- Fixed magnet core of the exciter in a 900 kW alternator. A rotating armature inside it makes the current for the main field.
- Datum: the shaft's axis. The armature is 281 mm across and 80 mm long, and wound for eight poles.
- The core sits in a bracket's bore of 420 mm, 80 mm long, against a shoulder that begins at a radius of 200 mm.
- Each pole takes a coil of 290 turns, needle-wound in place, 18 mm thick and 28 mm high. It carries up to 5.5 A.
- A regulator chops that current and changes it quickly to hold the voltage steady.
- The core must not turn or creep in its seat. Warm air, vibration.
- Yearly need: 60.

The regulator's quick changes call for laminations: in solid iron, eddy currents would delay the field. I use 0.5 mm M400-50A. A core takes 160 sheets, 9,600 a year, too few for a stamping tool, so they are laser-cut, stacked and seam-welded on the back.

- **284 mm bore.** That leaves an air gap of 1.5 mm. So small a gap needs a true seat, and the back is ground after welding.
- **420.06 mm outside.** The press fit of 0.06 mm keeps the core from turning.
- **Pole necks 50 mm wide, shoes 80 mm.** The shoe holds the coil and spreads the flux over the armature. About 30 mm stay open between neighbouring shoes, where the winding needle passes.
- **Yoke 20 mm thick.** Each pole's flux splits in two there. Its inside, at a radius of 190 mm, leaves 5 mm to the coils' outer corners.

CAD program (OpenSCAD, mm):

```openscad
// Exciter field.

$fn = 360;

PRESS = 0.06;
EXCITER_L = 80;
EXCITER_D = 420;
EXCITER_BORE = 284;
YOKE_BORE = 380;
POLES = 8;

module yoke() {
    difference() {
        circle(d = EXCITER_D + PRESS);
        circle(d = YOKE_BORE);
    }
}

module pole() {
    polygon([
        [40, 130], [40, 152], [25, 152], [25, 195],
        [-25, 195], [-25, 152], [-40, 152], [-40, 130]
    ]);
}

module core() {
    rotate([90, 0, 90])
        linear_extrude(height = EXCITER_L, center = true)
            difference() {
                union() {
                    yoke();
                    for (k = [0 : POLES - 1])
                        rotate(360 * k / POLES) pole();
                }
                circle(d = EXCITER_BORE);
            }
}

core();
```
